In a shrink chamber a fan drives air up a duct at the back, past two electric heaters and out under a flap. This part forms the duct's front and sides.

Datum: the duct's front lower left corner; x right, y back, z up, in mm.
- The ferritic stainless oven closes the back at y = 56, and a sloping sheet does above z = 205; right wall at x = 520
- Air rises from z = 0 to 273
- Finned heaters, together 32 deep and 132 high, centred at y = 28, z = 90, are drawn out to the right
- Their mounting plate has M5 screws at y = 28, z = 11 and 169
- Flap on a 6 mm rod along x, at y = 34, z = 265
- Insulating board inside the front, on M4 screws at x = 50 and 470, z = 15 and 185
- Conveyor parts move 8 in front of the datum
- Air up to 250 °C, heaters 450 °C
- 300 a year

The oven's rear wall and a sloping sheet close the back, so I need only three sides. One 1 mm sheet is laser cut and folded into a U, 520 mm wide, 56 mm deep and 273 mm high, open to the rear, and welded in.

The sheet is 430 stainless, the same family as the oven. Heated by 225 K, it grows 520 x 10.5e-6 x 225 = 1.2 mm. An austenitic grade would grow about 2 mm and strain the welds. Silicone stove paint covers it.

The right side has a window of 36 x 136 mm, which passes the heaters' fins with 2 mm all round, so they come out without opening the duct. Above and below it are 6.4 mm holes for pressed-in M5 nuts, as 1 mm sheet is too thin for a thread.

Holes of 6.2 mm near the top carry the flap's rod, and four of 4.5 mm in the front hold the insulating board.

CAD program (OpenSCAD, mm):

```openscad
// Heater box. Its origin is the oven's outer front lower left corner;
// the brief's datum, the duct's own corner, lies at [21, 415, 40].

$fn = 96;
eps = 0.01;

SIDES = [-1, 1];
CLEAR_4 = 4.5;
CLINCH_HOLE_5 = 6.4;
TUB_T = 1;
TUB_X = [57, 599];
TUB_Y = [63, 535];
TUB_Z = [590, 849];
TUB_AT = [TUB_X[0], TUB_Y[0], TUB_Z[0]];
GUIDE_Z = 630;
DUCT_X = [78, TUB_X[1] - TUB_T];
DUCT_Y = [478, TUB_Y[1] - TUB_T];
DUCT_TOP = 903;
DUCT_MID = (DUCT_X[0] + DUCT_X[1]) / 2;
BOARD_Z = 730;
BOARD_SCREW_SPANS = [420, 170];
BOARD_SCREWS = [for (i = SIDES, k = SIDES)
    [DUCT_MID + i * BOARD_SCREW_SPANS[0] / 2, BOARD_Z + k * BOARD_SCREW_SPANS[1] / 2]];
HEATER_Y = 506;
HEATER_Z = 720;
HEATER_LEGS = 35;
FIN_W = 32;
FIN_H = 62;
HEATER_SCREW_SPAN = 158;
HEATER_SCREWS = [for (s = SIDES) [HEATER_Y, HEATER_Z + s * HEATER_SCREW_SPAN / 2]];
FLAP_Y = 512;
FLAP_Z = 895;
FLAP_ROD_D = 6;
SEAL_Z = 880;

x0 = DUCT_X[0];
x1 = DUCT_X[1];
y0 = DUCT_Y[0];
y1 = DUCT_Y[1];

// A rectangle between limits, with its two low corners rounded.
module trough(u0, u1, v0, v1, radius) {
    hull() {
        for (u = [u0 + radius, u1 - radius])
            translate([u, v0 + radius]) circle(radius);
        translate([u0, v1 - 1]) square([u1 - u0, 1]);
    }
}

// The section of the folded sheet. Bends have an inner radius of t.
module folded(t) {
    difference() {
        trough(x0, x1, y0, y1, 2 * t);
        trough(x0 + t, x1 - t, y0 + t, y1 + 1, t);
    }
}

module centred(width, height, radius) {
    offset(r = radius)
        square([width - 2 * radius, height - 2 * radius], center = true);
}

// Extrudes a (y, z) sketch along x.
module prism_x(start, end) {
    translate([start, 0, 0]) rotate([90, 0, 90])
        linear_extrude(end - start) children();
}

// Extrudes an (x, z) sketch along y.
module prism_y(start, end) {
    translate([0, end, 0]) rotate([90, 0, 0])
        linear_extrude(end - start) children();
}

module rounds(d, centres) {
    for (c = centres) translate(c) circle(d = d);
}

module heater_window() {
    translate([HEATER_Y, HEATER_Z])
        centred(FIN_W + 4, 2 * HEATER_LEGS + FIN_H + 4, 2);
}

// Slanted top corner of the side walls, its slope run on past both edges.
module flap_slant() {
    run = y1 - (FLAP_Y + 6);
    drop = DUCT_TOP - SEAL_Z;
    polygon([
        [FLAP_Y + 6 - eps * run, DUCT_TOP + eps * drop],
        [y1 + eps * run, SEAL_Z - eps * drop],
        [y1 + eps * run, DUCT_TOP + eps * drop]
    ]);
}

// The places above are measured from the machine's left end, front and floor;
// this moves the origin to the oven's corner, TUB_AT.
translate(-TUB_AT)
difference() {
    translate([0, 0, GUIDE_Z])
        linear_extrude(DUCT_TOP - GUIDE_Z) folded(TUB_T);

    prism_x(x0 - eps, x1 + eps) {
        flap_slant();
        rounds(FLAP_ROD_D + 0.2, [[FLAP_Y, FLAP_Z]]);
    }
    prism_x(x1 - TUB_T - eps, x1 + eps) {
        heater_window();
        rounds(CLINCH_HOLE_5, HEATER_SCREWS);
    }
    prism_y(y0 - eps, y0 + TUB_T + eps)
        rounds(CLEAR_4, BOARD_SCREWS);
}
```
